On a box taping head, the cut end of the tape has to stand out stiffly, ready for the next box. Two 3 mm fingers hold the tape's edges on its sticky side. You design the fixed piece behind the tape that makes it bow.

Datum: the piece's own axis, midway between two side plates. The plates are 3 mm thick with inner faces 54 mm apart, and each has a 4 mm hole on the axis. The tape is 50 mm wide, centred, and its back passes 5 mm from the axis. The fingers reach in to 16 mm from the middle, with their axes 5 mm further along the tape and, square to the tape, 6.6 mm from the piece's axis.

The piece also ties the two plates together. Tape pull is below 20 N, and the tape's dry back slides over it. There are two heads in a machine, so 120 pieces a year.

Tape stands stiff when it is curved across its width, like a steel rule. So the shoe is a bar with a crown: 13 mm across over its middle 10 mm, tapering to 7 mm at the side plates. The middle stands 6.5 mm from the axis, and so lifts the tape's back 1.5 mm beyond the 5 mm given. At the tape's edges the surface has fallen away by about 2.7 mm, which leaves the fingers room to press the edges back.

The fingers set the crown's size. Their faces stand 6.6 - 1.5 = 5.1 mm from the axis. A middle of 10 mm across would stop 0.1 mm short of them, so the tape would pass between them flat and its cut end would stay limp. At 13 mm the crown stands 6.5 - 5.1 = 1.4 mm past the fingers' faces and bows the tape.

The shape is round throughout, so it is turned from free-cutting steel in one chucking and a part-off, then zinc-plated.

Each end has a spigot of 4.04 mm, 3 mm long, pressed into the plate's 4 mm hole. The 7 mm shoulders stand 54 mm apart and set the plates' distance. A small taper at each tip starts the spigot in its hole. No screws are needed for a piece that never moves.

The model, in CadQuery:

```python
"""Tape shoe. Its crown lifts the tape's middle between the two fingers that hold its edges."""

import cadquery as cq

TAPE_T = 3
CHEEK_Y = 27
SHOE_D = 13  # stands 1.4 past the fingers' faces
SHOE_CROWN = 3


def mirrored(half):
    """A profile (radius, z), completed by its image under z = 0."""
    return half + [(r, -z) for r, z in half[::-1]]


end = CHEEK_Y + TAPE_T
profile = mirrored([(0, end), (1.7, end), (2.02, end - 0.5), (2.02, CHEEK_Y), (SHOE_D / 2 - SHOE_CROWN, CHEEK_Y), (SHOE_D / 2, 5)])
shoe = cq.Workplane("XZ").polyline(profile).close().revolve(360, (0, 0), (0, 1))

result = shoe
```
